We need a mount that holds a flooded thruster in the middle of a vertical water tunnel, 30 a year. The tunnel is a 6061 tube that forms part of a pressure hull, so the mount may not pierce its wall. Its bore is 107 mm up to a shoulder, and 104 mm above that. Take the shoulder as z = 0; the mount sits below it and the motor stands on top.

The motor's end is 44 mm across, with a 12 mm pilot 2 mm long, a 4 mm drain in the pilot and three M4 threads on a 15 mm radius at 60, 180 and 300 degrees. A zinc ring, 44 mm outside with a 12 mm bore, hangs underneath on three M4 screws at 0, 120 and 240 degrees on the same radius. Thrust is 70 N either way and torque 0.8 N m. The propeller tips run 2.2 mm from the wall, in sea water.

The mount must centre the motor well within 2.2 mm, and leave the tunnel open. I cut it from 10 mm 6061 plate by laser: a 44 mm hub, no wider than the motor, and three arms 6 mm wide. With their fillets the arms cover about 570 mm² of the 8,495 mm² bore, or 7%.

The same alloy as the tunnel lets me weld the arm tips in, so no screw pierces the wall. The tips lie on a 53.4 mm radius, 0.1 mm short of the bore, and the shoulder sets height and squareness.

Each arm carries 70 / 3 = 23 N over 31 mm. On a 6 x 10 mm section that is 7 MPa, low even for metal softened by welding.

Holes are drilled after welding, from a jig in the tunnel's bore, so distortion doesn't shift the motor. The centre is reamed to 12 mm for the pilot and stays open for the drain. The motor's screws are countersunk from below, so the zinc ring lies flat over them.

The model, in build123d:

```python
"""Spider. Carries the tunnel motor, and centres it by its pilot."""

import math
from build123d import *

FAR = 400
CLEARANCE = {3: 3.4, 4: 4.5, 5: 5.5, 6: 6.6, 8: 9}
PITCH = {3: 0.5, 4: 0.7, 5: 0.8, 6: 1, 8: 1.25}
CSK_HEAD = {3: 6.72, 4: 8.96, 5: 11.2}  # ISO 10642
CSK_SINK = 0.3
TUNNEL_MOUTH_R = 53.5
SPIDER_T = 10
WELD_GAP = 0.2
MOTOR_R = 22
MOUNT_SCREW_R = 15
CAP_PILOT_D = 12
MOUNT_ANGLES = (60, 180, 300)


def polar(r, angle):
    return r * math.cos(math.radians(angle)), r * math.sin(math.radians(angle))


def frame(origin, z_dir, x_dir=None):
    return Location(Plane(origin, x_dir=x_dir, z_dir=z_dir))


def outline(points):
    """A closed face through (a, b) points; (a, b, r) is reached by an arc of radius r, clockwise if r is positive."""
    edges = []
    for start, end in zip(points, [*points[1:], points[0][:2]]):
        a, b = Vector(*start[:2]), Vector(*end[:2])
        if a == b:
            continue
        if len(end) == 2:
            edges.append(Edge.make_line(a, b))
        else:
            rise = abs(end[2]) - math.sqrt(end[2] ** 2 - (b - a).length ** 2 / 4)
            left = Vector(0, 0, 1).cross(b - a).normalized()
            edges.append(Edge.make_three_point_arc(a, (a + b) / 2 + left * math.copysign(rise, end[2]), b))
    return Face(Wire(edges))


def hole(at, along, d, depth, **more):
    return dict(at=tuple(at), along=tuple(along), d=d, depth=depth, **more)


def tapped(at, along, size, depth, pitch=None):
    pitch = pitch or PITCH[size]
    return hole(at, along, round((size - pitch) * 20) / 20, depth + round(2 * pitch + 0.5, 1), tap=size, tap_depth=depth, pitch=pitch)


def countersunk(at, along, size, depth):
    return hole(at, along, CLEARANCE[size], depth, countersink=round(CSK_HEAD[size] + 2 * CSK_SINK, 2))


def drill(holes):
    """Takes the holes out of the piece that is being built; a depth is that of the full diameter."""
    tools = []
    for h in holes:
        r, depth = h.get("ream", h["d"]) / 2, h["depth"]
        wall = [(r, depth), (0, depth + 0.6 * r)]
        if "tap" in h:
            wall = [(h["tap"] / 2, 0), (h["tap"] / 2, h["tap_depth"]), (r, h["tap_depth"]), *wall]
        elif "countersink" in h:
            wall = [(h["countersink"] / 2, 0), (r, h["countersink"] / 2 - r), *wall]
        elif "counterbore" in h:
            wide, deep = h["counterbore"]
            wall = [(wide / 2, 0), (wide / 2, deep), (r, deep), *wall]
        else:
            wall = [(r, 0), *wall]
        section = Plane.XZ * outline([(0, -0.2), (wall[0][0], -0.2), *wall[1:]] if wall[0][0] == wall[1][0] else [(0, -0.2), (wall[0][0], -0.2), *wall])
        tools.append(frame(h["at"], h["along"]) * Solid.revolve(section, 360, Axis.Z))
    if tools:
        add(tools, mode=Mode.SUBTRACT)


UP = (0, 0, 1)
DOWN = (0, 0, -1)
SPIDER_SCREWS = [countersunk((*polar(MOUNT_SCREW_R, a), -SPIDER_T), UP, 4, SPIDER_T + 1) for a in MOUNT_ANGLES]
RING_ANODE_THREADS = [tapped((*polar(MOUNT_SCREW_R, a + 60), -SPIDER_T), UP, 4, SPIDER_T + 2) for a in MOUNT_ANGLES]
SPIDER_HOLES = SPIDER_SCREWS + RING_ANODE_THREADS + [hole((0, 0, 0), DOWN, CAP_PILOT_D - 0.25, SPIDER_T + 1, ream=CAP_PILOT_D, countersink=CAP_PILOT_D + 0.8)]


def spider_outline():
    with BuildSketch() as plan:
        Circle(MOTOR_R)
        with PolarLocations(0, 3):
            Rectangle(FAR, 6, align=(Align.MIN, Align.CENTER))
        fillet([v for v in plan.vertices() if 1 < abs(v.Y) and math.hypot(v.X, v.Y) < MOTOR_R + 1], 6.5)
        Circle(TUNNEL_MOUTH_R - WELD_GAP / 2, mode=Mode.INTERSECT)
    return plan.sketch


with BuildPart() as spider:
    extrude(spider_outline(), SPIDER_T, dir=DOWN)
    drill(SPIDER_HOLES)

result = spider.part
```
